- Front cover for the leak alarm of a vacuum lifter, 300 a year. It holds the electronics and closes a boss on the cylinder against rain and dust.
- Datum: middle of the sealing area on the boss's upright face, 88 wide and 160 high, with a 76 x 148 pocket. Behind the circuit board, a battery bay flush with the face fills 61 x 50 of the pocket. Four M4 threads at 78 x 150 squeeze a 1 mm gasket to 0.8.
- Two 3 mm spring pins (ISO 8752, 3.3 to 3.5 wide where they are free) stand 6 mm out of the boss, 66 apart and 76 above the middle. The cover must hang on them while it is screwed on.
- Circuit board: 78 x 78 x 1.6, its middle 8 above the datum, M3 holes at 70 x 64. On its front sits a display, 61 x 44 x 5, centred 8 below the datum, with a 56 x 37 view and 3 mm of foam round it.
- Also in the face: a sounder (M30, 38 mm flange, 36 mm nut) and an M5 lamp.
- The board's sensor needs outside air.
- Room: 49 mm outward to the edge of the pad's seal, 84 mm down to the pad plate.
- Knocks from slabs and hooks.

The cover is a shallow box with pockets at two depths, blind threads and a flat sealing face. Milling 6061-T6 makes all of these without a mould, which 300 a year would hardly repay, and the metal stands knocks.

- **Depth, 20 mm:** the board's front lies 8 mm deep. The display adds 5 and the foam, pressed from 3 to 2 mm, fills the gap to a 5 mm face.
- **Pockets:** the board's is 80 mm wide, 1 mm clear each side. The deeper one is 63 mm wide, which leaves a ledge on both sides for the board's M3 threads. They are blind, so no water enters there. Corners of 5.5 mm let a 10 mm cutter run round.
- **Window:** a 4 mm bevel keeps the thick face from hiding the display when it is read at an angle.
- **Pin holes:** 3.7 mm wide, with a mouth countersunk to 4.5 mm to find the pins. The pins' free ends are up to 3.5 mm wide, so they enter with at least 0.2 mm of play; a 3.2 mm hole, sized for the nominal 3 mm, would be 0.3 mm too tight.
- **Drain:** a 3 mm hole in the lower edge lets water out and gives the sensor outside air.
- **Case screws:** their heads sit in 5 mm deep counterbores.

CAD program (FreeCAD, mm):

```python
"""Alarm case. The origin is the middle of its back, 0.8 mm in front of the datum on the boss; y points up and z outward."""

import FreeCAD as App
import Part
from FreeCAD import Vector

CLEAR = {3: 3.4, 4: 4.5, 6: 6.6, 10: 11}  # clearance holes
CORE = {3: 2.5, 4: 3.3, 5: 4.2, 6: 5, 10: 8.5}  # tap drills
CASE_W = 88
CASE_H = 160
CASE_T = 20
CASE_R = 5
CASE_SEAT_D = 7.5
CASE_SEAT = 5
WINDOW, WINDOW_R, WINDOW_BEVEL, WINDOW_Y = (56, 37), 3.5, 4, -8
SOUNDER_AT = (10, -55)
SOUNDER_HOLE = 30.5
LAMP_AT, LAMP_THREAD = (-17, -37), 5
DRAIN_D = 3
FACE_T, BOARD_Z, BOARD_ROOM, DISPLAY_ROOM, ROOM_R = 5, 8, (80, 138), (63, 152), 5.5
BOSS_WALL = 6
BOARD_Y = 8
BOARD_PITCH = (70, 64)
BOARD_THREAD = 7.5
PEG_L = 12
PEG_PITCH = 66
PEG_Y = 76
PEG_HOLE, PEG_MOUTH = 3.7, 4.5  # the 3 mm spring pins' free ends are up to 3.5 wide
CASE_HOLES = [(i * (CASE_W / 2 - CASE_R), j * (CASE_H / 2 - CASE_R)) for i in (-1, 1) for j in (-1, 1)]
PEG_HOLES = [(i * PEG_PITCH / 2, PEG_Y) for i in (-1, 1)]
BOARD_HOLES = [(i * BOARD_PITCH[0] / 2, BOARD_Y + j * BOARD_PITCH[1] / 2) for i in (-1, 1) for j in (-1, 1)]
DRAIN_HOLE = Vector(0, -CASE_H / 2, DRAIN_D)


def rounded_box(width, height, radius, thickness, y=0):
    """A plate on z = 0, centred on (0, y), with rounded corners."""
    box = Part.makeBox(width, height, thickness, Vector(-width / 2, y - height / 2, 0))
    uprights = [e for e in box.Edges if abs(e.CenterOfMass.z - thickness / 2) < 0.001]
    return box.makeFillet(radius, uprights)


def tapped_hole(m, thread):
    """A blind thread at its major diameter, downward from the origin, and the tap drill's run beyond it."""
    r, drilled = CORE[m] / 2, thread + 3 * (m - CORE[m])
    down = Vector(0, 0, -1)
    major = Part.makeCylinder(m / 2, thread, Vector(0, 0, 0), down)
    drill = Part.makeCylinder(r, drilled - thread, Vector(0, 0, -thread), down)
    tip = Part.makeCone(r, 0, 0.6 * r, Vector(0, 0, -drilled), down)
    return major.multiFuse([drill, tip]).removeSplitter()


blind = tapped_hole(3, BOARD_THREAD)

case = rounded_box(CASE_W, CASE_H, CASE_R, CASE_T)
case = case.cut(rounded_box(*WINDOW, WINDOW_R, CASE_T, WINDOW_Y)).Solids[0]
window_rim = [
    e
    for e in case.Edges
    if e.CenterOfMass.z > CASE_T - 0.001
    and abs(e.CenterOfMass.x) < CASE_W / 2 - CASE_R
    and abs(e.CenterOfMass.y) < CASE_H / 2 - CASE_R
]
case = case.makeChamfer(WINDOW_BEVEL, window_rim)
for room, deep in ((BOARD_ROOM, BOARD_Z), (DISPLAY_ROOM, CASE_T - FACE_T)):
    case = case.cut(rounded_box(*room, ROOM_R, deep))

holes = []
for x, y in CASE_HOLES:
    holes.append(Part.makeCylinder(CLEAR[4] / 2, CASE_T, Vector(x, y, 0)))
    holes.append(Part.makeCylinder(CASE_SEAT_D / 2, CASE_SEAT, Vector(x, y, CASE_T - CASE_SEAT)))
holes.append(Part.makeCylinder(SOUNDER_HOLE / 2, CASE_T, Vector(*SOUNDER_AT, 0)))
holes.append(Part.makeCylinder(LAMP_THREAD / 2, CASE_T, Vector(*LAMP_AT, 0)))
for x, y in BOARD_HOLES:
    place = App.Placement(Vector(x, y, BOARD_Z), App.Rotation(Vector(1, 0, 0), 180))
    holes.append(blind.transformed(place.toMatrix()))
for x, y in PEG_HOLES:
    holes.append(Part.makeCylinder(PEG_HOLE / 2, PEG_L / 2, Vector(x, y, 0)))
    holes.append(Part.makeCone(PEG_MOUTH / 2, 0, PEG_MOUTH / 2, Vector(x, y, 0)))
holes.append(Part.makeCylinder(DRAIN_D / 2, BOSS_WALL, DRAIN_HOLE, Vector(0, 1, 0)))
for hole in holes:
    case = case.cut(hole)

result = case.removeSplitter()
Part.show(result)
```
